Each long side of a charger's case needs a frame that ties base, cover and end panels together and holds a clear pane. Datum: the centre of the frame's outer face; x along it, z up, depth inward.

- Base and cover lie 143 mm apart. Their M3 screws come at x ±109, depth 10 mm.
- The end panels lie 250 mm apart. Their M3 screws come at z ±45, depth 10 mm.
- The pane, 226 × 137 × 3 mm, lies on the outer face. Its M3 screws are at x ±105 with z −60, 0 and 60, and at x 0, z 60.
- The charging unit inside starts at a depth of 24 mm. Its lamp should be visible.

All screws go in from outside, and nobody can hold a nut. Lifting by the cover puts up to 20 N on each of its screws. We need 24 a year.

Screws come from three directions, so I fold one sheet to face all of them. It is 2 mm 5052, laser-cut, with a flange along each end and four tabs for base and cover. Flanges and tabs reach 16 mm inward, which leaves 8 mm to the charging unit.

Clinch nuts replace loose ones: fifteen holes of 4.2 mm, seven for the pane and four each for the plates and the end panels.

The tabs are 16 mm wide. A 20 N pull at 10 mm depth makes 0.2 N m, or about 19 MPa at the bend. Between the tabs the frame's edges stop 4 mm short of base and cover. That is the height of a bend, so only the tabs touch the plates and their bends start from a free edge.

A window of 196 × 105 mm shows the lamp. It leaves 27 mm of sheet at the ends and 15 mm above and below, enough for the pane's nuts.

CAD program (FreeCAD, mm):

```python
"""Charger frame. A window frame with two end flanges and four tabs; Z points inward from its outer face."""

import FreeCAD as App
import Part
from FreeCAD import Vector

SHEET_T = 2
BEND_R = 2
FLANGE = 16
CHARGER_H = 143
SIDE_L = 250
SIDE_TAB = 20
TAB_X = 109
TAB_INSET = 10
ENDPANE_Z = 45
SIDE_WINDOW = (196, 105)
PANE_SCREWS = [(i * 105, z) for i in (-1, 1) for z in (-60, 0, 60)] + [(0, 60)]
CLINCH_HOLE = {3: 4.2, 4: 5.4}
X, Y, Z = Vector(1, 0, 0), Vector(0, 1, 0), Vector(0, 0, 1)


def hole(at, along, d, depth):
    return Part.makeCylinder(d / 2, depth, at, along)


def block(length, width, z, radius):
    """A block from z up to the flange height, rounded along the bottom of its two ends."""
    box = Part.makeBox(length, width, FLANGE - z, Vector(-length / 2, -width / 2, z))
    ends = [e for e in box.Edges if abs(e.CenterOfMass.z - z) < 0.01 and abs(e.CenterOfMass.x) > 1]
    return box.makeFillet(radius, ends)


def folded(length, width):
    """A sheet along X with both ends bent up."""
    outer = block(length, width, 0, BEND_R + SHEET_T)
    return outer.cut(block(length - 2 * SHEET_T, width, SHEET_T, BEND_R))


FRAME_NUTS = ([(Vector(x, y, SHEET_T), Z) for x, y in PANE_SCREWS]
              + [(Vector(i * TAB_X, j * (CHARGER_H / 2 - SHEET_T), TAB_INSET), -Y * j) for i in (-1, 1) for j in (-1, 1)]
              + [(Vector(i * (SIDE_L / 2 - SHEET_T), j * ENDPANE_Z, TAB_INSET), -X * i) for i in (-1, 1) for j in (-1, 1)])

edge = BEND_R + SHEET_T
frame = folded(SIDE_L, CHARGER_H - 2 * edge)
tabs = folded(CHARGER_H, SIDE_TAB - 4).rotated(Vector(0, 0, 0), Z, 90)
frame = frame.multiFuse([tabs.translated(X * (i * TAB_X)) for i in (-1, 1)]).removeSplitter()

window = Part.makeBox(SIDE_WINDOW[0], SIDE_WINDOW[1], SHEET_T, Vector(-SIDE_WINDOW[0] / 2, -SIDE_WINDOW[1] / 2, 0))
corners = [e for e in window.Edges if e.BoundBox.ZLength > SHEET_T / 2]
frame = frame.cut(window.makeFillet(3, corners))
for mouth, way in FRAME_NUTS:
    frame = frame.cut(hole(mouth, -way, CLINCH_HOLE[3], SHEET_T))

result = frame.removeSplitter()
Part.show(result)
```
